Three bronze slip rings bring the current down from a wind turbine's turning head. They need a carrier that insulates them from each other and from the steel shaft below. Heights are from the carrier's lower end.

The carrier stands 22 mm deep in a 28.1 mm socket in the shaft, where an M3 set screw presses on its side at 7.5 mm. The rings have a 28.1 mm bore and are 10 mm long. Their lower faces lie at 29, 46 and 63 mm, with plastic spacers between and a last one ending at 80 mm.

Each ring has a lug inside it for its lead, reaching from radius 3 to 10. The lug's neck is 4 mm wide and flares to 8.4 mm at radius 14. The leads hang down through the middle. Rings go on from above with their leads already soldered.

The system is 48 V, at 32 A a ring. Wipers drag on the rings with about 0.2 N m in all. It sits inside a housing, at -20 °C up to a warm generator's heat. Quantity: 1,500 yearly.

The carrier must insulate, hold three rings true, and still let their lugs through to the middle. A slotted tube does all three.

I saw it 80 mm long from ground G10 tube, 28 mm outside and 22 mm in the bore. Glass laminate insulates, and it neither softens near warm rings nor creeps away from the set screw as a plain thermoplastic might. The ground outside fits the rings' 28.1 mm bores with room for glue, and the lugs' ends at radius 10 stay inside the bore.

Three slots, 120° apart, are milled from the top, one for each lug. With a slot of its own, each lead hangs past the lugs below it. The slots are 9 mm wide, 0.3 mm clear of the neck's flare on each side, so the ring is centred by its bore and not by its lug.

Each slot keeps its full width down to its ring's lower face and ends in a half round below. The deepest stops at 24.5 mm, above the shaft's socket, so the clamped end stays a whole tube. Between the slots about 17 mm of wall remains.

CAD program (FreeCAD, mm):

```python
"""Ring sleeve."""

import FreeCAD as App
import Part
from FreeCAD import Vector

PHASES = 3
RING_L = 10
RING_GAP = 7
RING_PITCH = RING_L + RING_GAP
RING_ANGLES = [60 + k * 360 / PHASES for k in range(PHASES)]
SLEEVE_D, SLEEVE_BORE, SLEEVE_SINK = 28, 22, 22
SLEEVE_L = SLEEVE_SINK + PHASES * RING_PITCH + RING_GAP
SLEEVE_SLOT_W, SLEEVE_SLOT_LS = 9, [(PHASES - k) * RING_PITCH for k in range(PHASES)]


def slot(depth, angle):
    """A round-ended slot, open at the top of the sleeve, out from the axis at angle."""
    r = SLEEVE_SLOT_W / 2
    top, end = SLEEVE_L + 1, SLEEVE_L - depth
    profile = Part.Wire([
        Part.LineSegment(Vector(0, r, top), Vector(0, -r, top)).toShape(),
        Part.LineSegment(Vector(0, -r, top), Vector(0, -r, end)).toShape(),
        Part.Arc(Vector(0, -r, end), Vector(0, 0, end - r), Vector(0, r, end)).toShape(),
        Part.LineSegment(Vector(0, r, end), Vector(0, r, top)).toShape(),
    ])
    cutter = Part.Face(profile).extrude(Vector(SLEEVE_D, 0, 0))
    return cutter.rotated(Vector(0, 0, 0), Vector(0, 0, 1), angle)


sleeve = Part.makeCylinder(SLEEVE_D / 2, SLEEVE_L).cut(Part.makeCylinder(SLEEVE_BORE / 2, SLEEVE_L))
# Each ring's lug runs down a slot of its own
for depth, angle in zip(SLEEVE_SLOT_LS, RING_ANGLES):
    sleeve = sleeve.cut(slot(depth, angle))

result = sleeve
Part.show(result)
```
